Something has to stop each bearing cup of a universal joint from creeping out of its yoke, and set the cross's end play at the same time.

Distances are from the joint's centre. The yoke's ear has a machined inner face at 24.5 mm, with a 26 mm bore whose chamfer opens to 26.6. That face is flat out to 15.5 mm from the bore's axis. The cup passes through the bore. It is 26.025 mm in diameter, with a groove 24 mm in diameter and 1.7 wide, whose inner side wall lies at 23.0 mm. Tolerances can shift the space between wall and ear by 0.14 mm either way, and we want 0.02 mm of end play across the joint.

The part goes on from the side, by hand, once the cup is in place. Spinning and side loads push the cup outward. Road water reaches it. Eight go in each shaft: 160,000 a year.

Going on from the side means an open C that springs over the groove, so it is blanked from hard spring-steel strip.

The space between groove wall and ear is 1.5 mm, give or take 0.14. The rings are therefore ground in grades from 1.35 to 1.65 mm, in steps of 0.01, and picked by gauge for each cup. All of them fit the 1.7 mm groove.

The free bore is 23.7 mm, 0.3 under the groove, so the ring grips. The opening is 22.8 mm and has to spread by 1.2 to pass the 24 mm groove, which keeps it from falling off. Its ends run on straight for 2 mm and have rounded tips.

At 30 mm outside, it stays within the flat part of the ear's face and bears on a band 1.7 mm wide beyond the bore's chamfer. Tumbling removes burrs, and phosphating slows rust.

The model, in CadQuery:

```python
"""Snap ring. A C that opens toward -Y and springs over the groove of a cup.

Z is the cup's axis, pointing outward; Z = 0 is the face on the groove's inner wall, 23 mm from the joint's centre.
"""

import math
import cadquery as cq

GROOVE_D = 24
RING_D, RING_T, RING_GAP, RING_LEAD, RING_GRIP = 30, 1.5, 22.8, 2, 0.3  # its free bore is RING_GRIP under the groove

bore = GROOVE_D - RING_GRIP
tips = math.sqrt(bore**2 - RING_GAP**2) / 2
end_y = -tips - RING_LEAD
end_x = math.sqrt((RING_D / 2) ** 2 - end_y**2)

result = (
    cq.Workplane("XY")
    .moveTo(-end_x, end_y)
    .threePointArc((0, RING_D / 2), (end_x, end_y))
    .lineTo(RING_GAP / 2, end_y)
    .lineTo(RING_GAP / 2, -tips)
    .threePointArc((0, bore / 2), (-RING_GAP / 2, -tips))
    .lineTo(-RING_GAP / 2, end_y)
    .close()
    .extrude(RING_T)
    .edges("|Z")
    .edges("<Y")
    .fillet(0.8)
)
```
